- This floor carries the rear of a drone's battery, and takes a 4 kg parcel, 125 wide, set down behind it before the parcel is slid aft.
- Datum: x forward from the wing's leading edge, y from the centreline, in mm.
- It rests on three cross ribs at x 30, 160 and 280, which are 6, 4 and 8 thick. The cargo floor shares the first rib and ends at x 29.9.
- Battery: 110 wide, from x 240 to 392. A seat in the nose carries its front end at x 381 to 394, level with the tray's top, 3 above the ribs.
- Two straps, 16 wide and 1.2 thick, pass round battery and tray at x 256 and 302.
- Clear width between the shell's ribs: 118.
- Battery load at 4 g: 141 N down.
- 20 a year. It lies inside the closed nose, where the air can be damp.

The tray has to be flat, light and 3 mm thick to match the nose seat. Laser-cut, varnished plywood does that and bonds straight to the ribs.

It runs from x 30.1 to 320 and is 116 mm wide. It can stop there because the nose seat takes the battery's front. The battery's centre is at x 316, so the rib at 280 carries (387 - 316) / 107, or two thirds: 94 N. I keep the sheet solid over that rib, from x 242 forward.

Two windows, about 70 mm square with R10 corners, save mass between the ribs. The parcel is wider than they are, so it still slides on the edges.

Notches 18 mm long and 3 mm deep in both sides hold the straps against the battery's flanks and stop them creeping along the tray.

CAD program (build123d, mm):

```python
"""Battery tray."""

from build123d import *

SIDES = (-1, 1)
CUT = Mode.SUBTRACT
UP = (0, 0, 1)
BOND = 0.1  # from the first rib's middle to the tray's rear end; the cargo floor stops as far short on its side
PLY = 3
FLOOR_X = 30
BATTERY_SIZE = (152, 110, 110)
TRAY_END, TRAY_W = 320, 116
TIE_W = 16
BATTERY_TIE_X = (256, 302)


def about(middle, size):
    return middle - size / 2, middle + size / 2


def block(xs, ys, zs, mode=Mode.ADD):
    """A box between these limits."""
    with Locations((min(xs), min(ys), min(zs))):
        Box(*(abs(b - a) for a, b in (xs, ys, zs)), align=Align.MIN, mode=mode)


def corners(xs, ys):
    return [(min(xs), min(ys)), (max(xs), min(ys)), (max(xs), max(ys)), (min(xs), max(ys))]


def outline(points, radius=0, plane=Plane.XY):
    """A polygon with rounded corners."""
    with BuildSketch(plane) as sketch:
        with BuildLine():
            Polyline(*points, close=True)
        make_face()
        if radius:
            fillet(sketch.vertices(), radius)
    return sketch.sketch


def slab(points, radius, zs, mode=Mode.ADD):
    """A rounded polygon between two heights."""
    extrude(outline(points, radius, Plane.XY.offset(min(zs))), abs(zs[1] - zs[0]), dir=UP, mode=mode)


with BuildPart() as part:
    slab(corners((FLOOR_X + BOND, TRAY_END), about(0, TRAY_W)), 3, (0, PLY))
    for x in BATTERY_TIE_X:
        for s in SIDES:
            block(about(x, TIE_W + 2), (s * BATTERY_SIZE[1] / 2, s * BATTERY_SIZE[1]), (0, PLY), CUT)
    with BuildSketch():
        for x, long in ((77, 70), (208, 68)):
            with Locations((x, 0)):
                RectangleRounded(long, 70, 10)
    extrude(amount=PLY, mode=CUT)

result = part.part
```
